A gearmotor drives a mower's rubber track through a flat, toothed plate. The hub between shaft and plate is wanted. Positions are along the shaft from the plate's mid-plane, outward positive.

- Shaft: 25 mm, with an 8 × 7 key 32 long, round-ended. Its shoulder is at −25 mm and its seat ends at +16.
- A 30 mm washer and an M16 castle nut clamp the hub from outside.
- Toothed plate: 10 mm thick; it wears, and must be replaceable without a new hub.
- Torque: 92 N m steady, 200 peak, in both directions; 2,600 N radial load.
- Room: 120 mm diameter.
- Mud, water and stones.
- 600 a year.

Between the shaft's shoulder and the end of its seat there are 41 mm. The hub is 42 long, so the nut clamps it solid.

A 95 mm flange, 12 thick, sits outside the plate. The plate slips over the 45 mm barrel from the inner side and centres on it. Four M10 bolts on a 72 mm circle hold it. At peak torque each carries 200 / (4 × 0.036) = 1,390 N. To change a worn plate, the hub is drawn off with it, unbolted and used again.

The key decides the material. Peak torque puts 200 / 0.0125 = 16 kN on it. Over 24 mm of straight flank and 3 mm of height, that is 222 MPa. C45 bears it with more in hand than mild steel. Above the keyway, 6.7 mm of barrel wall remains.

The hub is turned and bored in one piece, drilled, then broached through. Zinc protects it, with the fits masked.

The part in FreeCAD (millimetres):

```python
"""Sprocket hub."""

import FreeCAD as App
import Part
from FreeCAD import Vector

LEAD_IN = 1
M10_HOLE = 10.5
HUB_D, HUB_FLANGE_T, HUB_BARREL_D, HUB_L, HUB_PCD = 95, 12, 45, 42, 72
SHAFT_D = 25
KEY_W = 8
KEY_HUB_TO = 15.8


def keyway(height, width=KEY_W, to=KEY_HUB_TO, z=0):
    """A hub's keyway, toward +x."""
    return Part.makeBox(to, width, height, Vector(0, -width / 2, z))


def make_sprocket_hub():
    """z = 0 is its outer face."""
    flange = Part.makeCylinder(HUB_D / 2, HUB_FLANGE_T, Vector(0, 0, -HUB_FLANGE_T))
    barrel = Part.makeCylinder(HUB_BARREL_D / 2, HUB_L, Vector(0, 0, -HUB_L))
    hub = flange.fuse(barrel).removeSplitter()
    end_edges = [e for e in hub.Edges
                 if abs(e.CenterOfMass.z) < 1e-4 or abs(e.CenterOfMass.z + HUB_L) < 1e-4]
    hub = hub.makeChamfer(LEAD_IN, end_edges)

    cuts = [Part.makeCylinder(SHAFT_D / 2, HUB_L + 2, Vector(0, 0, -HUB_L - 1))]
    for i in range(4):
        hole = Part.makeCylinder(M10_HOLE / 2, HUB_L + 2, Vector(HUB_PCD / 2, 0, -HUB_L - 1))
        hole.rotate(Vector(0, 0, 0), Vector(0, 0, 1), 45 + 90 * i)
        cuts.append(hole)
    cuts.append(keyway(HUB_L, z=-HUB_L))
    for tool in cuts:
        hub = hub.cut(tool)
    return hub.removeSplitter()


result = make_sprocket_hub()
Part.show(result)
```
